The floor of a freestyle quadcopter: electronics stand on it and four removable arms are clamped beneath. Datum: frame centre, x forward, mm.

- Arm nuts press in from above: plain ones at (±21.3, ±27.3), sleeves at (±10, ±10). Both need 4.2 holes; the sleeves' 5.6 x 1 flanges must lie flush.
- M3 screws, flush in a 6.4 countersink, rise at (±15.25, ±15.25). Arms slide out underneath, so no screw head may stand in their way.
- M3 standoffs: (-68.3, ±8.1), (-28.6, ±15.2), (30.4, 0).
- Two side plates, 2.5 thick, screwed to 28 long cross standoffs, have slots 6.3 long at x 49.3 and 65.5. They stand on it behind x 36.85 and mustn't rattle.
- Transmitter: 20 square centred at x -45.7, or on a 2.5 cable tie.
- Each arm brings 16 N, 107.5 out; a hard landing, 100 N, 126 out.
- Solder joints may touch it.
- At most 30 g; cheap; 600 a year.

The plate must insulate, stay under 30 g and cost little, so it is routed from phenolic laminate. Aluminium would conduct and weigh too much.

It is 3 mm thick. That leaves 2 mm under the sleeve nuts' flush flanges. The stack screws' countersinks are 7 mm across, which sinks the heads 0.3 mm, clear of the sliding arms, and leaves 1.1 mm of plate above the cone.

Lobes reach out to the outer arm nuts, and the waist between them is cut away to save mass.

The nose is 28.25 mm wide against 28 mm standoffs, so the cage screws pull the side plates tight onto it. Two 6.2 mm tabs on each side enter the 6.3 mm slots and end flush with the side plates' outer faces. Undercuts beside the tabs let the side plates seat flat.

The tail has four transmitter holes and two tie slots. How the lobes bend under both loads is to be tested.

The model, in build123d:

```python
"""Main plate."""

from math import cos, radians, sin
from build123d import *

MAIN_T = 3
SIDE_T = 2.5
EDGE = 0.4
RELIEF, RELIEF_R = 2.2, 0.9  # run and radius of the undercut beside a tab, sized for the cutter
TAB_R = 0.5
WINDOW_R = 0.9
HOLE = 3.2
SUNK_D, SUNK_RIM = 6, 0.2  # DIN 7991
SINK_D = SUNK_D + 2 * SUNK_RIM  # a 90 degree countersink that takes the head flush
STACK_SINK = 0.3  # the stack screws lie this far inside the main plate, clear of the sliding arms
STACK_SINK_D = SINK_D + 2 * STACK_SINK
NUT_HOLE = 4.2
SLEEVE_FLANGE_H = 1
NUT_SEAT_D, NUT_SEAT_H = 5.8, SLEEVE_FLANGE_H  # the sleeve nuts' flanges lie flush in the main plate
ARM_ANGLE = 52  # from the centre line
STACK = 30.5  # standard flight stack, M3
SMALL_STACK = 20  # standard small flight stack, M3, fitted in place of the large one's posts; the sleeve nuts stand on it
OUTER_R = 34.6  # outer arm screw
QUADRANTS = [(1, -1), (-1, -1), (-1, 1), (1, 1)]
ARM_COS, ARM_SIN = cos(radians(ARM_ANGLE)), sin(radians(ARM_ANGLE))
STACK_HOLES = [(i * STACK / 2, j * STACK / 2) for i, j in QUADRANTS]
INNER_HOLES = [(i * SMALL_STACK / 2, j * SMALL_STACK / 2) for i, j in QUADRANTS]
OUTER_HOLES = [(i * OUTER_R * ARM_COS, j * OUTER_R * ARM_SIN) for i, j in QUADRANTS]
TAIL_POST, MID_POST, NOSE_POST = (-68.3, 8.1), (-28.6, 15.2), (30.4, 0)
POST_HOLES = [*[(x, j * y) for x, y in (TAIL_POST, MID_POST) for j in (-1, 1)], NOSE_POST]
CAGE_W = 28  # standard camera bay; 19 to 22 mm cameras go in with their 28 mm adapters
TAIL_EDGE = [(-78.6, 5.8, 3), (-73.8, 8.4, 2.5), (-71.1, 12.6, 3), (-66.9, 12.6, 4)]
MAIN_EDGE = [(-58.5, 15.5, 25), (-31.3, 18, 8), (-29.8, 31.5, 8), (-19.3, 37.2, 7), (0, 15.2, 7.5), (19.3, 37.2, 7),
             (29, 31, 7), (28.4, 20.5, 4)]
SHOULDER_X, SHOULDER_Y = 36.8, 15.5  # the side plates stop here
NOSE_X = 71.8
NOSE_GRIP = 0.25  # the nose is this much wider than the cross standoffs are long, so that the side plates clamp it
NOSE_W = CAGE_W + NOSE_GRIP
TAB_XS, TAB_L = (49.3, 65.5), 6.2
CHEVRON_TIPS, CHEVRON_HALF, CHEVRON_L, CHEVRON_NOTCH = (-47, -61.8), 6.1, 14.5, 8.6
TAIL_WINDOW = [(-74.3, 0, 1.5), (-70.8, 3.6, 6), (-62.3, 4.7, WINDOW_R), (-66.3, 0, WINDOW_R)]
NOSE_WINDOW = [(55, 0, WINDOW_R), (61, 5.9, WINDOW_R), (66, 5.9, WINDOW_R)]
TIE_WINDOW = [(0, 11.7, WINDOW_R), (2.8, 16.1, WINDOW_R), (-2.8, 16.1, WINDOW_R)]
VTX_X, VTX, VTX_HOLE = -45.7, 20, 2.6  # standard 20 x 20 video transmitter
VTX_SLOT_AT, VTX_SLOT_L, VTX_SLOT_W = (-43.3, 13), 3.1, 2.5


def mirrored(half):
    """The corners of a shape that is symmetric about the x axis, from those of one side."""
    return [*half, *[(x, -y, r) for x, y, r in reversed(half) if y]]


def rounded(corners):
    """A polygon with a radius of its own at each corner."""
    area = sum(a[0] * b[1] - b[0] * a[1] for a, b in zip(corners, corners[1:] + corners[:1]))
    with BuildSketch() as sketch:
        Polygon(*[(x, y) for x, y, _ in corners[::1 if area > 0 else -1]], align=None)
        for x, y, radius in corners:
            if radius:
                fillet(sketch.vertices().sort_by_distance((x, y, 0))[0], radius)
    return sketch.sketch


def relief(x, y, along, into):
    """The two corners that undercut an edge at y beside a wall at x."""
    return [(x, y + into * RELIEF, RELIEF_R), (x + along * RELIEF, y, RELIEF_R)]


def rims(plate):
    """The outer edges of both faces of a plate."""
    faces = plate.faces().sort_by(Axis.Z)
    return faces[0].outer_wire().edges() + faces[-1].outer_wire().edges()


VTX_HOLES = [(VTX_X + i * VTX / 2, j * VTX / 2) for i, j in QUADRANTS]


def main_outline():
    side, tip = NOSE_W / 2, NOSE_W / 2 + SIDE_T
    nose = [(SHOULDER_X, SHOULDER_Y, TAB_R), *relief(SHOULDER_X, side, 1, -1)]
    for x in TAB_XS:
        back, front = x - TAB_L / 2, x + TAB_L / 2
        nose += [*relief(back, side, -1, -1)[::-1], (back, tip, TAB_R), (front, tip, TAB_R), *relief(front, side, 1, -1)]
    return rounded(mirrored([*TAIL_EDGE, *MAIN_EDGE, *nose, (NOSE_X, side, TAB_R)]))


def main_windows():
    with BuildSketch() as sketch:
        for x in CHEVRON_TIPS:
            add(rounded(mirrored([(x, 0, WINDOW_R), (x + CHEVRON_HALF, CHEVRON_HALF, WINDOW_R),
                                  (x + CHEVRON_L, CHEVRON_HALF, WINDOW_R), (x + CHEVRON_NOTCH, 0, WINDOW_R)])))
        add(rounded(mirrored(TAIL_WINDOW)))
        add(rounded(mirrored(NOSE_WINDOW)))
        for j in (-1, 1):
            add(rounded([(x, j * y, r) for x, y, r in TIE_WINDOW]))
            with Locations((VTX_SLOT_AT[0], j * VTX_SLOT_AT[1])):
                SlotOverall(VTX_SLOT_L, VTX_SLOT_W)
    return sketch.sketch


with BuildPart() as plate:
    extrude(main_outline(), MAIN_T)
    chamfer(rims(plate), EDGE)
    extrude(main_windows(), MAIN_T, mode=Mode.SUBTRACT)
    with Locations(Plane.XY.offset(MAIN_T)):
        with Locations(POST_HOLES):
            Hole(HOLE / 2)
        with Locations(VTX_HOLES):
            Hole(VTX_HOLE / 2)
        with Locations(OUTER_HOLES):
            Hole(NUT_HOLE / 2)
        with Locations(INNER_HOLES):
            CounterBoreHole(NUT_HOLE / 2, NUT_SEAT_D / 2, NUT_SEAT_H)
    # Countersunk from below for the stack screws
    with Locations(Rotation(180, 0, 0)), Locations(STACK_HOLES):
        CounterSinkHole(HOLE / 2, STACK_SINK_D / 2, counter_sink_angle=90)

result = plate.part
```
